The frame of a belt-driven linear axis, 650 mm long; 300 a year. Datum: underside z = 0, centreline x = 0.

- Outside 60 x 60 mm. M5 slot nuts (6 mm slot) hold it from below at x = ±15 and carry switches on both sides.
- A 15 mm wide ball rail stands at z = 22, straight along its whole length. M4 screws hold it to a 12 x 4 mm nut strip with its top at z = 19.5.
- The carriage needs 40 mm of width from z = 26 to 55.5; above that a 20 mm neck rises out of the top.
- A 16 mm belt runs at z = 55 to 58 and returns at z = 8 to 11.
- End housings enter 30 mm with plugs 42.6 mm wide, z = 24.5 to 56. M5 x 12 screws from below hold them at x = ±16, 8 and 22 mm from each end.
- A grease needle enters at mid-length from -x, at z = 33.
- Thrust 335 N, load 15 kg. Dry halls, paper dust.

Everything runs lengthwise, so an extruded section gives nearly all of it, and 195 m a year pays for the die. 6063-T6 extrudes well into thin walls.

The channel is 43 mm wide, which clears the carriage by 1.5 mm a side and guides the plugs with 0.2 mm. The top opening of 22 mm leaves the neck 1 mm a side. The returning belt has its own tunnel, 19 mm wide, under the nut strip's channel. Hollows in the lower corners save metal.

An extruded floor is too uneven for a ball rail. Its seat is extruded 0.5 mm shy and milled to 15.05 mm wide, and the wall at +x is the edge that the rail is pressed against.

The housing screws bear under a 4 mm floor, and 9.2 mm holes from below let their heads through. An 8 mm hole in the wall at -x admits the grease needle.

The model, in CadQuery:

```python
"""Beam."""

import cadquery as cq

M3 = 3
M4 = 4
M5 = 5
CLEAR = {M3: 3.4, M4: 4.5, M5: 5.5}
LEAD_IN = 0.5
BEAM, BEAM_LENGTH, BEAM_CORNER = 60, 650, 2
OPENING = 22
SIDE_SLOT_Z = (18, 48)
MARK_Z, MARK_DEPTH = 30, 0.5
SLOT_MOUTH = 6.2
SLOT_LIP, SLOT_WIDTH, SLOT_SHOULDER, SLOT_DEPTH = 1.8, 11, 3.5, 6.1  # slot 6 of the 20 series, for M5 slot nuts
FOOT_SLOT_X = 15
WALL, WEB, SECTION_FILLET = 3.5, 2.5, 0.4
CHANNEL, CELL_TOP, FLOOR_Z, ROOF_Z = 43, 20.5, 24.5, 57
BAY_Z = (26, 40)
RAIL_Z, RAIL_PLAY, SEAT_STOCK = 22, 0.05, 0.5  # the rail's seat is milled; its wall at +x is the datum edge
STRIP_MOUTH, STRIP_PLAY, STRIP_ROOM = 5, 0.5, 1  # the room below is for the screws' tips
RETURN_WIDTH, RETURN_FLOOR, RETURN_TOP = 19, 12, 12.7  # tunnel of the belt's lower run
CELL = [(11.3, 8.5), (19, 8.5), (23, 4.5), (23, 3.5), (26.5, 3.5), (26.5, 10), (25.5, 10), (21.5, 14),
        (21.5, CELL_TOP), (9, CELL_TOP), (9, 15.2), (11.3, 13.7)]  # hollow in each lower corner
ACCESS_HOLE = 9.2
GREASE_HOLE, GREASE_Z = 8, 33  # in the far wall, for a needle nozzle
HOUSING = 70
AXIS_Y = (BEAM_LENGTH + HOUSING) / 2
PLUG_SCREW_X = 16
PLUG_SCREW_Y = (8, 22)
RAIL = 15
STRIP_WIDTH, STRIP_THICK, STRIP_TOP = 12, 4, RAIL_Z - WEB
SIDES = (-1, 1)
PLUG_SCREWS = [(s * PLUG_SCREW_X, HOUSING / 2 + y) for y in PLUG_SCREW_Y for s in SIDES]
BEAM_SCREWS = [(x, end * (AXIS_Y - y)) for end in SIDES for x, y in PLUG_SCREWS]


def both_sides(half):
    """A whole outline from its right half."""
    return half + [(-x, y) for x, y in reversed(half)]


def is_corner(vertex):
    """Whether a vertex of the section is one of its four outer corners."""
    return (vertex.Center() - cq.Vector(0, BEAM / 2, 0)).Length > 0.7 * BEAM


def beam_section():
    """The extruded section, in x and z."""
    mouth, wide = SLOT_MOUTH / 2, SLOT_WIDTH / 2
    slot = both_sides([(mouth, 0), (mouth, SLOT_LIP), (wide, SLOT_LIP), (wide, SLOT_SHOULDER), (wide - SLOT_DEPTH + SLOT_SHOULDER, SLOT_DEPTH)])
    strip, seat, bay = (STRIP_WIDTH + STRIP_PLAY) / 2, RAIL / 2 - SEAT_STOCK, BEAM / 2 - WALL
    channel = both_sides([
        (strip, STRIP_TOP - STRIP_THICK - STRIP_ROOM), (strip, STRIP_TOP), (STRIP_MOUTH / 2, STRIP_TOP), (STRIP_MOUTH / 2, RAIL_Z + SEAT_STOCK),
        (seat, RAIL_Z + SEAT_STOCK), (seat, FLOOR_Z - SEAT_STOCK - LEAD_IN), (RAIL / 2 + LEAD_IN, FLOOR_Z),
        (CHANNEL / 2, FLOOR_Z), (CHANNEL / 2, BAY_Z[0]), (bay, BAY_Z[0]), (bay, BAY_Z[1]),
        (CHANNEL / 2, BAY_Z[1]), (CHANNEL / 2, ROOF_Z), (OPENING / 2, ROOF_Z), (OPENING / 2, BEAM)])
    tunnel = both_sides([(RETURN_FLOOR / 2, WALL), (RETURN_WIDTH / 2, WALL + (RETURN_WIDTH - RETURN_FLOOR) / 2), (RETURN_WIDTH / 2, RETURN_TOP)])
    slots = [cq.Location((s * BEAM / 2, z, 0), (0, 0, 1), s * 90) for s in SIDES for z in SIDE_SLOT_Z]
    slots += [cq.Location((s * FOOT_SLOT_X, 0, 0)) for s in SIDES]
    section = (
        cq.Sketch()
        .push([(0, BEAM / 2)]).rect(BEAM, BEAM).reset()
        .push(slots).polygon(slot + slot[:1], mode="s").reset()
    )
    for hollow in (channel, tunnel, CELL, [(-x, z) for x, z in reversed(CELL)]):
        section = section.polygon(hollow + hollow[:1], mode="s").reset()
    return (
        section
        .vertices().filter(lambda v: not is_corner(v)).fillet(SECTION_FILLET).reset()
        .vertices().filter(is_corner).fillet(BEAM_CORNER).reset()
        .push([(s * BEAM / 2, MARK_Z) for s in SIDES]).regularPolygon(MARK_DEPTH, 4, mode="s").reset()
    )


beam = cq.Workplane("XZ", origin=(0, BEAM_LENGTH / 2, 0)).placeSketch(beam_section()).extrude(BEAM_LENGTH)

# Seat of the rail
beam = beam.cut(
    cq.Workplane("XY", origin=(-RAIL_PLAY / 2, 0, RAIL_Z))
    .box(RAIL + RAIL_PLAY, BEAM_LENGTH, FLOOR_Z - RAIL_Z, centered=(True, True, False))
)

# The housing screws bear under the channel's floor and are driven from below
beam = beam.cut(cq.Workplane("XY").pushPoints(BEAM_SCREWS).circle(ACCESS_HOLE / 2).extrude(CELL_TOP))
beam = beam.cut(cq.Workplane("XY").pushPoints(BEAM_SCREWS).circle(CLEAR[M5] / 2).extrude(FLOOR_Z))

beam = beam.cut(cq.Workplane("YZ", origin=(0, 0, GREASE_Z)).circle(GREASE_HOLE / 2).extrude(-BEAM / 2))

result = beam
```
